- Job: one of a pair on which a removable fold plate slides into a folding machine and seats in one place.
- Datum: x outward from the roller stack's middle, z up from the plate's upper face.
- Plate: a 1 mm flange runs 0.7 mm from the frame's face, lower edge at z = -18. A keel below it, 48 mm long and 5 mm deep, is centred at x = 194. The plate goes in with its outer end raised and must not creep out when sheets strike it.
- Frame: M4 tapped holes at x = 81 and 160, z = -25.
- Keep clear: a bearing block up to x = 24.5; a spring stud, 2.6 mm proud of the frame, up to x = 68.4 and z = -22.2.
- Load: 95 N down at the keel's outer end.
- 1,600 a year.

All the functions lie in one outline, so the rail is laser-cut from 4 mm S235, tumbled and zinc plated. Four millimetres reach well under the flange.

The top edge at z = -18 carries the flange. The notch is 48.4 mm long, which leaves the keel 0.2 mm at each end. Outside it stands a sill only 3 mm high, with a ramp: the keel rides over it, meets the full 5 mm wall beyond and drops. The sill then keeps the plate from creeping out.

At the inner end the rail thins to a nose 3.5 mm high, which passes 0.7 mm above the spring stud. The full 12 mm height starts at x = 71, beyond the stud.

The notch is the weakest place, 7 mm high. With 95 N acting 48 mm from its inner corner, the stress is 95 x 48 / 32.7 = 139 MPa, below the steel's 235 MPa.

CAD program (FreeCAD, mm):

```python
"""Long rail. The keel rides up over the sill, meets the higher wall beyond it, and drops into the one notch."""

import FreeCAD as App
import Part
from FreeCAD import Vector

SIDES = (-1, 1)  # the notch's inner end, its outer end
CLEAR = {3: 3.4, 4: 4.5, 5: 5.5}  # clearance holes for M3, M4 and M5 screws
FRAME_T = 4
LONG = 378
SHORT = 278
MOUTH = 10
PLATE_FLANGE = 18
KEEL_L = 48
KEEL_H = 5
SILL = 3
RAIL_TIP, RAIL_HEEL, RAIL_NOSE, RAIL_H = 27, 71, 3.5, 12
RAIL_ENDS, RAIL_HOLES, RAIL_HOLE_Z = {LONG: 230, SHORT: 212}, {LONG: (81, 160), SHORT: (81, 190)}, -25
end = LONG

top, out = -PLATE_FLANGE, RAIL_ENDS[end]
floor, bottom = top - KEEL_H, top - RAIL_H
near, far = ((MOUTH + end) / 2 + side * (KEEL_L / 2 + 0.2) for side in SIDES)

outline = [
    (RAIL_TIP, top), (RAIL_TIP, top - RAIL_NOSE), (RAIL_HEEL, top - RAIL_NOSE), (RAIL_HEEL, bottom), (out, bottom), (out, floor - 1),
    (out - 8, floor + SILL), (far, floor + SILL), (far, floor), (near, floor), (near, top),
]
points = [Vector(x, -FRAME_T / 2, z) for x, z in outline]
rail = Part.Face(Part.makePolygon(points + points[:1])).extrude(Vector(0, FRAME_T, 0))

for x in RAIL_HOLES[end]:
    rail = rail.cut(Part.makeCylinder(CLEAR[4] / 2, FRAME_T + 2, Vector(x, -FRAME_T / 2 - 1, RAIL_HOLE_Z), Vector(0, 1, 0)))

result = rail
Part.show(result)
```
